We need the moving surface on the right wing's trailing edge; it steers a tailless drone in pitch and roll. The hinge line starts at the body's side, 122 mm from the centreline and 300 mm aft of the nose, and runs outboard and aft at 32°. The tip fin's face is 608.5 mm from the centreline.

At the hinge the wing is 11.5 mm thick, and its faces close at 12°. The wing's end face is upright: measured from square to the sloping top, it leans 6° aft towards the bottom. The hinge is tape along the top edge. The surface swings 22° each way.

The propeller sweeps a 140 mm radius from 346 mm aft of the nose.

Two parts are glued in. A carbon tube, 5 mm by 490 mm, lies 16 mm behind the hinge and 5.4 mm below the top, starting 78 mm along the hinge from the body's side. A control horn, 2.5 mm thick, enters from above 282.5 mm along, 11 to 21 mm behind the hinge. The air's moment reaches 0.24 N m. Yearly need: 150.

The elevon continues the wing's wedge, so I rout it from foam in one set-up, with every cut open to one face. The glued-in tube carries the twist, and the foam only has to hold its shape.

It is 47 mm deep and ends in a 1.5 mm edge. At full depth near the body it would reach about 366 mm aft at the propeller's radius, into the blades. It therefore starts only 3 mm deep and reaches full depth 225 mm from the centreline. The ends stand 4 mm off the body and 3.5 mm off the fin, and the outer rear corner has a 22 mm radius.

With the hinge at the top, the lower front edge would hit the wing on the way down. It is bevelled at 30° below a 1 mm land for the tape. The wing's end face leans 6° towards it, so the notch opens 24°, which is 2° more than the swing.

The tube lies in a round-topped groove, 5.08 mm wide and cut from below. The horn has a 2.5 mm slit right through.

The model, in FreeCAD:

```python
"""Right elevon. x runs along the hinge, outboard toward -x, with the body's side at x = -145; y: aft from the hinge line; z: up from the top face and square to it."""

import math
import FreeCAD as App
import Part
from FreeCAD import Vector

SPAN = 1219
BODY_W = 244
SWEEP = 32
ROOT_X = BODY_W / 2
LIP_TURN = 35
NOSE_TURN = 102
BROW_TURN = 31
CROWN_TURN = 18
HEEL_TURN = 6
TOP_SLOPE = LIP_TURN + NOSE_TURN + BROW_TURN + CROWN_TURN - 180
HINGE_U, HINGE_GAP = 232, 0.8
ELEVON_C, ELEVON_EDGE, ELEVON_LAND, ELEVON_BEVEL = 47, 1.5, 1, 30
ELEVON_IN, ELEVON_KINK, ELEVON_OUT, ELEVON_R = 126, 225, 605, 22  # from the centreline to its inner end, its full depth and its outer end; corner radius
TORQUE_D = 5
TORQUE_L = 490
TORQUE_FROM = 223
TORQUE_AT = (16, -5.4)
TORQUE_PLAY = 0.08
SERVO_S = 421
ARM_R = 10.5
HORN_T = 2.5
HORN_TAB = (11, 21)
STOPPER_OFF = 4


def cos(degrees):
    return math.cos(math.radians(degrees))


def tan(degrees):
    return math.tan(math.radians(degrees))


ELEVON_T = ELEVON_EDGE + ELEVON_C * tan(TOP_SLOPE + HEEL_TURN)
ROD_S = SERVO_S + ARM_R
HORN_S = ROD_S - STOPPER_OFF


def station(x, u):
    """Where the line u behind the wing's leading edge crosses the plane x from the centreline; s runs along the leading edge from the body's side."""
    return (x - ROOT_X) / cos(SWEEP) + u * tan(SWEEP), u


def groove(start, end, width, roof, radius, depth):
    """Cut from below with a ball mill."""
    start, end = Vector(*start, roof), Vector(*end, roof)
    tip = (end - start).normalize() * (width / 2)
    side = Vector(-tip.y, tip.x, 0)
    outline = Part.Wire([
        Part.LineSegment(start - side, end - side).toShape(),
        Part.Arc(end - side, end + tip, end + side).toShape(),
        Part.LineSegment(end + side, start + side).toShape(),
        Part.Arc(start + side, start - tip, start - side).toShape(),
    ])
    cut = Part.Face(outline).extrude(Vector(0, 0, -depth))
    if radius:
        cut = cut.makeFillet(radius, [e for e in cut.Edges if e.CenterOfMass.z > roof - 0.01])
    return cut


def elevon_plan():
    def corner(x, back):
        return Vector(station(x, HINGE_U + back * cos(TOP_SLOPE))[0], back, 0)

    points = [corner(ELEVON_IN, HINGE_GAP / 2), corner(ELEVON_OUT, HINGE_GAP / 2), corner(ELEVON_OUT, ELEVON_C), corner(ELEVON_KINK, ELEVON_C), corner(ELEVON_IN, 3)]
    return Part.Face(Part.makePolygon(points + points[:1]))


TORQUE_ENDS = (TORQUE_FROM, TORQUE_AT[0]), (TORQUE_FROM + TORQUE_L, TORQUE_AT[0])


def make_left_elevon():
    front = HINGE_GAP / 2
    heel = (ELEVON_T - ELEVON_LAND + front / tan(ELEVON_BEVEL)) / (1 / tan(ELEVON_BEVEL) + tan(TOP_SLOPE + HEEL_TURN))
    elevon = elevon_plan().extrude(Vector(0, 0, -ELEVON_T))
    elevon = elevon.makeFillet(ELEVON_R, [max(elevon.Edges, key=lambda e: e.CenterOfMass.x)])

    # wedge, with the hinge's bevel underneath
    profile = [
        Vector(0, front, 1),
        Vector(0, front, -ELEVON_LAND),
        Vector(0, heel, heel * tan(TOP_SLOPE + HEEL_TURN) - ELEVON_T),
        Vector(0, ELEVON_C + 1, tan(TOP_SLOPE + HEEL_TURN) - ELEVON_EDGE),
        Vector(0, ELEVON_C + 1, 1),
    ]
    wedge = Part.Face(Part.makePolygon(profile + profile[:1])).extrude(Vector(SPAN, 0, 0))
    elevon = elevon.common(wedge)

    elevon = elevon.cut(groove((HORN_S, HORN_TAB[0]), (HORN_S, HORN_TAB[1]), HORN_T, 0, 0, ELEVON_T))
    elevon = elevon.cut(groove(*TORQUE_ENDS, TORQUE_D + TORQUE_PLAY, TORQUE_AT[1] + (TORQUE_D + TORQUE_PLAY) / 2, TORQUE_D / 2, ELEVON_T))
    return elevon.removeSplitter()


part = make_left_elevon()

result = part.mirror(Vector(0, 0, 0), Vector(1, 0, 0))
Part.show(result)
```
